Please design the plate that closes a cart girder's underside where the girder rises toward its caster. Lengths are from the cart's middle, heights from the floor.

The flat bottom plate ends at 800 and lies between 150 and 165. The girder's two walls stand 240 apart inside. Their lower edges are level at 150 as far as 1,465, then rise at 30 degrees. The caster's pad begins at 1,860, with its underside at 397, and a swivel 400 across hangs below it, centred on 2,100.

Bending of the girder pulls this plate with up to 200 kN, most of all near the pad. The girder lies upside down for welding, so the pad joint is reached from the underside only. We build 80 girders a year.

One bent piece avoids a cross weld at the kink, where the pull changes direction. I use 15 mm S235, level with the bottom plate that it butts against. At 240 wide the stress is 200,000 / (240 × 15) = 56 MPa.

It is laser cut, bevelled at the near end and bent once by 30 degrees on the brake, round an inside radius of 30, twice the thickness. Its underside follows the walls' lower edges.

The far end is cut square and just touches the pad's underside. Because the plate arrives at 30 degrees, the square end leaves a groove of 60 degrees, open from below. That is a weld preparation without any bevelling. The end stays about 30 short of the swivel.

The near end, at 800, meets the bottom plate's square end, and has to bring the groove for that joint itself. Square edges weld through from one side only up to about 4 thick, and these are 15. So this end has a bevel of 45 degrees, 14 high and open from below, that leaves an edge of 1 at the top.

CAD program (CadQuery, mm):

```python
"""Caster knee.

x runs from the butt joint, 800 from the cart's middle, toward the caster; z runs up from the girder's underside, 150 above the floor.
"""

import math
import cadquery as cq

GIRDER_W, GIRDER_LOW, WEB_T, FLANGE_T = 260, 150, 10, 15
GIRDER_CLEAR = GIRDER_W - 2 * WEB_T
BOTTOM_JOINT = 800
ROOT_EDGE = 1  # left at the top of the butt joint's bevel
CASTER_KNEE_Y = 1465
KNEE_ANGLE = 30
KNEE_R = 30
CASTER_D = 300
FORK_LOW = CASTER_D + 6
FORK_T = 30
FORK_SEAT = (270, 3)
SLEW_B = 40
SLEW_TOP = FORK_LOW + FORK_T + FORK_SEAT[1] + SLEW_B
SWIVEL_PAD_T = 26
SWIVEL_RECESS = 6
SWIVEL_PAD_LOW = SLEW_TOP - SWIVEL_RECESS
SWIVEL_SEAT_DEEP = 2
SWIVEL_SEAT_Z = SWIVEL_PAD_LOW + SWIVEL_PAD_T
CASTER_PAD_LOW = SWIVEL_SEAT_Z - SWIVEL_SEAT_DEEP


def knee_top(foot, edge):
    """Where a girder's underside, sloping up from this foot, reaches this height."""
    return foot + (edge - GIRDER_LOW) / math.tan(math.radians(KNEE_ANGLE))


def knee_line(foot, *onward):
    """Middle line of the bottom flange from its butt joint round this foot, and through these points (from the cart's middle, height)."""
    low = GIRDER_LOW + FLANGE_T / 2
    return [(y - BOTTOM_JOINT, z - GIRDER_LOW) for y, z in ((BOTTOM_JOINT, low), (foot - KNEE_LEAD, low), *onward)]


KNEE_LEAD = FLANGE_T / 2 * math.tan(math.radians(KNEE_ANGLE / 2))
CASTER_KNEE_Z = CASTER_PAD_LOW - FLANGE_T / 2 * math.cos(math.radians(KNEE_ANGLE))
CASTER_KNEE_LINE = knee_line(CASTER_KNEE_Y, (knee_top(CASTER_KNEE_Y - KNEE_LEAD, CASTER_KNEE_Z - FLANGE_T / 2), CASTER_KNEE_Z))

line = CASTER_KNEE_LINE
thickness = FLANGE_T
radius = KNEE_R
width = GIRDER_CLEAR

# from the middle line to the underside, at the joint, the knee and the upper end
slope = math.radians(KNEE_ANGLE)
half = thickness / 2
down = [(0, -half), (KNEE_LEAD, -half), (half * math.sin(slope), -half * math.cos(slope))]
under = [(x + dx, z + dz) for (x, z), (dx, dz) in zip(line, down)]
upper = [(x - dx, z - dz) for (x, z), (dx, dz) in zip(line, down)]

result = (
    cq.Workplane("XZ")
    .polyline(under + upper[::-1])
    .close()
    .extrude(width / 2, both=True)
    .edges(cq.selectors.NearestToPointSelector((under[1][0], 0, under[1][1])))
    .fillet(radius + thickness)
    .edges(cq.selectors.NearestToPointSelector((upper[1][0], 0, upper[1][1])))
    .fillet(radius)
    .edges("<X and <Z")
    .chamfer(thickness - ROOT_EDGE)  # the butt joint is welded through from below
)
```
